We need the tray that carries the drone's two batteries and, below it, the cool box. Datum is the tray's centre, x lengthwise.

It hangs on eight M4 posts at x = ±62 and ±77, y = ±129. The packs are 180 × 75 × 68 mm, centred at y = ±75, and slide in from the +x end. Two 20 mm straps go round each pack and through the tray, at x = ±68.

The box hangs on webbing that crosses the tray's upper face and goes down over its edges: two 20 mm straps at x = ±104, and one 38 mm strap along the middle. The box's lid is 444 × 304 mm and lies 6 mm below the tray's underside. Two rubber pads of 22 × 240 × 10 mm, glued under the tray at x = ±104, stand 4 mm deep in the lid and hold this gap. Full, with 5 kg of goods, its coolant packs and its straps, the box weighs 9.1 kg, the packs 4.1 kg; design for 5 g. Webbing must not chafe. 100 a year.

One sheet, laser-cut and folded, does it without tooling. I take 5052 at 1.5 mm, which bends tightly without cracking. The floor between the bends is 264 × 280 mm, the blank about 284 × 305 mm.

The cross straps pull at x = ±104, outside the last posts at ±77, so a bare edge would droop. Each side edge, at y = ±140, is therefore turned under in one unbroken hem, 236 mm long, which acts as a beam from strap to posts. Its 3 mm radius also protects the webbing. The ends get 44 mm hems for the middle strap. The hems hang 4.5 mm below the underside, 1.5 mm clear of the lid. I estimate 160 MPa at 5 g. Temper H32 typically yields at 193 MPa but may be sold with 160 MPa or less, which would leave no margin: the sheet must be bought with a mill certificate that shows at least 190 MPa, and the tray is still to be tested at 5 g.

Lips turned up at the corners, from x = 120, keep the cross straps from slipping off. A 30 mm tab cut out of the floor stops each pack at its −x end with 0.5 mm to spare. Slots of 22 × 4 mm pass the pack straps, and two windows save about 33 g. The laser leaves the slots' edges square, which would chafe the pack straps that bend round them: they are rounded to 0.5 mm on both faces of the sheet, after cutting and before folding.

CAD program (CadQuery, mm):

```python
"""Battery tray."""

import math

import cadquery as cq

CORNERS = ((1, 1), (-1, 1), (-1, -1), (1, -1))
CLEAR = {3: 3.4, 4: 4.5, 5: 5.5}  # ISO 273 medium clearance holes
POST_X = (62, 77)
POST_Y = 129
TRAY_T = 1.5
TRAY_L = 264
TRAY_W = 280
LIP_H = 12
TRAY_LIPS = ((-TRAY_L / 2, -120), (120, TRAY_L / 2))  # turned up at each corner; a cross strap runs between a lip and a post
SIDE_HEM_W, END_HEM_W, HEM_LEG = 236, 44, 3  # turned under wherever a strap leaves the tray; a side hem runs unbroken past the posts and carries both cross straps
PACK_STOP_W, PACK_STOP_GAP, LANCE_GAP = 30, 0.5, 2
TRAY_WINDOW = (84, 50, 8)
PACK, PACK_Y = (180, 75, 68), 75  # 6S 16 Ah
PACK_STRAP_X, PACK_STRAP_W, WEBBING_T = 68, 20, 1.5
SLOT_EDGE = 0.5  # rounded on both faces, so that the pack straps don't chafe


def four(x, y):
    return [(sx * x, sy * y) for sx, sy in CORNERS]


POSTS = [at for x in POST_X for at in four(x, POST_Y)]
STRAP_SLOT = (PACK_STRAP_W + 2, 4, 1.5)
STRAP_SLOTS = [at for side in (-1, 1) for at in four(PACK_STRAP_X, PACK_Y + side * (PACK[1] + WEBBING_T) / 2)]
HEM_R = 2 * TRAY_T
STOP_ROOT_X = -PACK[0] / 2 - PACK_STOP_GAP - HEM_R
LIPS = [*[(((a + b) / 2, side * TRAY_W / 2), side * 90, b - a) for a, b in TRAY_LIPS for side in (1, -1)], *[((STOP_ROOT_X, side * PACK_Y), 0, PACK_STOP_W) for side in (1, -1)]]
HEMS = [*[((0, side * TRAY_W / 2), side * 90, SIDE_HEM_W) for side in (1, -1)], ((TRAY_L / 2, 0), 0, END_HEM_W), ((-TRAY_L / 2, 0), 180, END_HEM_W)]


def tray_floor():
    """The flat part of the tray; the end stop of each pack is turned up out of the window under it."""
    slots = cq.Workplane("XY").pushPoints(STRAP_SLOTS).rect(*STRAP_SLOT[:2]).extrude(TRAY_T).edges("|Z").fillet(STRAP_SLOT[2])
    windows = cq.Workplane("XY").rarray(1, 2 * PACK_Y, 1, 2).rect(*TRAY_WINDOW[:2]).extrude(TRAY_T).edges("|Z").fillet(TRAY_WINDOW[2])
    lances = (
        cq.Workplane("XY")
        .pushPoints([(STOP_ROOT_X / 2, side * PACK_Y) for side in (1, -1)])
        .rect(-STOP_ROOT_X, PACK_STOP_W + 2 * LANCE_GAP)
        .extrude(TRAY_T)
    )
    posts = cq.Workplane("XY").pushPoints(POSTS).circle(CLEAR[4] / 2).extrude(TRAY_T)
    return (
        cq.Workplane("XY")
        .box(TRAY_L, TRAY_W, TRAY_T, centered=(True, True, False))
        .cut(slots)
        .faces("|Z")
        .edges()
        .filter(lambda e: e.Length() < STRAP_SLOT[0])
        .fillet(SLOT_EDGE)
        .cut(windows)
        .cut(lances)
        .cut(posts)
    )


def lip_section():
    inner_r = HEM_R - TRAY_T
    c = math.sqrt(0.5)
    return (
        cq.Workplane("XZ")
        .moveTo(0, 0)
        .threePointArc((HEM_R * c, HEM_R - HEM_R * c), (HEM_R, HEM_R))
        .lineTo(HEM_R, LIP_H)
        .lineTo(inner_r, LIP_H)
        .lineTo(inner_r, HEM_R)
        .threePointArc((inner_r * c, HEM_R - inner_r * c), (0, TRAY_T))
        .close()
    )


def hem_section():
    bottom = TRAY_T - 2 * HEM_R
    return (
        cq.Workplane("XZ")
        .moveTo(-HEM_LEG, bottom)
        .lineTo(0, bottom)
        .threePointArc((HEM_R, TRAY_T - HEM_R), (0, TRAY_T))
        .lineTo(0, 0)
        .threePointArc((HEM_R - TRAY_T, TRAY_T - HEM_R), (0, bottom + TRAY_T))
        .lineTo(-HEM_LEG, bottom + TRAY_T)
        .close()
    )


tray = tray_floor()
for section, flanges in ((lip_section, LIPS), (hem_section, HEMS)):
    for (x, y), angle, width in flanges:
        flange = section().extrude(width / 2, both=True)
        tray = tray.union(flange.rotate((0, 0, 0), (0, 0, 1), angle).translate((x, y, 0)))

result = tray
```
